A battery drive of 5 rpm and 0.5 N mm turns a wall clock's display gears through this pinion. Its shaft is 3 mm across, 2.5 mm over the flat, and ends 6.5 mm in front of the pinion's back face; that face runs on a fixed ABS ring of about 10 mm radius, and a bridge with an 8 mm opening lies 7.5 mm in front of it. Two 75-tooth gears at 60 mm and one 36-tooth gear at 35.625 mm mesh with it over the first 3 mm (module 1.25, 20°, backlash 0.35 mm). When a worn drive is pulled out backward, the pinion must stay behind and accept the next shaft blind; 30,000 clocks a year take one each.

Centre distance sets the teeth: 60 = 0.625 × (75 + 21). Twenty-one teeth are also enough to avoid undercut at 20°. I choose moulded acetal because the back face rubs on the ABS ring and acetal slides well without grease.

The D-shaped bore is 3.15 mm across, a slip fit, so the shaft draws out and leaves the pinion between its gears. A 0.6 mm chamfer at the back centres the new shaft, but cannot turn its flat to the bore's. So the new drive goes in switched on and lightly pressed, with 0.5 N at most: at 5 rpm the flats meet within 12 s. On the 45° chamfer, at a friction coefficient of 0.3, that push takes 0.3 × 0.5 × 1.41 × 1.5 = 0.32 of the drive's 0.5 N mm; from about 0.8 N the drive would stall. The pinion stands still meanwhile, because it rubs on the bridge at over 4 mm radius and on the shaft's tip at 1.5 mm at most.

The hub is 9.6 mm across, wider than the bridge's 8 mm opening, so it cannot escape forward. At 7.1 mm long it keeps 0.4 mm of end float and covers the whole of the shaft's end.

CAD program (CadQuery, mm):

```python
"""Drive pinion."""

from math import acos, cos, degrees, radians, sin, sqrt, tan
import cadquery as cq


def polar(r, angle, about=(0, 0)):
    return about[0] + r * cos(radians(angle)), about[1] + r * sin(radians(angle))


DRAFT, BLEND = 0.75, 0.5
BRIDGE_BACK = 41
MODULE, PRESSURE_ANGLE, BACKLASH = 1.25, 20, 0.35
GEAR_BACK, GEAR_T, WEB_T, END_FLOAT = 33.5, 3, 2, 0.4
GEAR_HUB_H = BRIDGE_BACK - GEAR_BACK - END_FLOAT
PINION = 21
PINION_HUB_D, PINION_PLAY, PINION_LEAD_IN = 9.6, 0.15, 0.6  # slips on the motor's shaft; the bridge keeps it there


def lean(height):
    return abs(height) * tan(radians(DRAFT))


def turned(*outline):
    """A round body from its (r, z) outline."""
    return cq.Workplane("XZ").polyline(outline).close().revolve(360, (0, 0), (0, 1))


def post(d, root, tip):
    """A round boss or core, d across at its root, drafted toward its tip."""
    return turned((0, root), (d / 2, root), (d / 2 - lean(tip - root), tip), (0, tip))


def toothed(teeth):
    """The outline of a disc with involute teeth, the first on +x."""
    pitch = MODULE * teeth / 2
    base, root, tip = pitch * cos(radians(PRESSURE_ANGLE)), pitch - 1.25 * MODULE, pitch + MODULE

    def flank(r, side, k):
        roll = [tan(acos(base / max(at, base))) - acos(base / max(at, base)) for at in (pitch, r)]
        half = 90 / teeth + degrees(roll[0] - roll[1] - BACKLASH / 4 / pitch)
        return polar(r, side * half + 360 * k / teeth)

    start = max(root, base)
    outline = cq.Workplane("XY").moveTo(*flank(root, -1, 0))
    for k in range(teeth):
        if root < base:
            outline = outline.lineTo(*flank(start, -1, k))
        outline = (
            outline.threePointArc(flank(pitch, -1, k), flank(tip, -1, k))
            .lineTo(*flank(tip, 1, k))
            .threePointArc(flank(pitch, 1, k), flank(start, 1, k))
        )
        if root < base:
            outline = outline.lineTo(*flank(root, 1, k))
        outline = outline.lineTo(*flank(root, -1, k + 1))
    return outline.close()


MOTOR_SHAFT = 3
MOTOR_FLAT = 2.5

recess = post(2 * 9.3, GEAR_T, WEB_T).edges("<Z").fillet(BLEND)

# D bore for the motor's 3 mm shaft
bore_r = (MOTOR_SHAFT + PINION_PLAY) / 2
flat_y = MOTOR_FLAT - (MOTOR_SHAFT - PINION_PLAY) / 2
flat_x = sqrt(bore_r**2 - flat_y**2)
bore = (
    cq.Workplane("XY")
    .moveTo(flat_x, flat_y)
    .threePointArc((0, -bore_r), (-flat_x, flat_y))
    .close()
    .extrude(GEAR_HUB_H)
)

pinion = (
    toothed(PINION)
    .extrude(GEAR_T)
    .cut(recess)
    .union(post(PINION_HUB_D, 0, GEAR_HUB_H))
    .cut(bore)
)
result = (
    pinion.faces("<Z")
    .edges(cq.selectors.BoxSelector((-2, -2, -1), (2, 2, 1)))
    .chamfer(PINION_LEAD_IN)
)
```
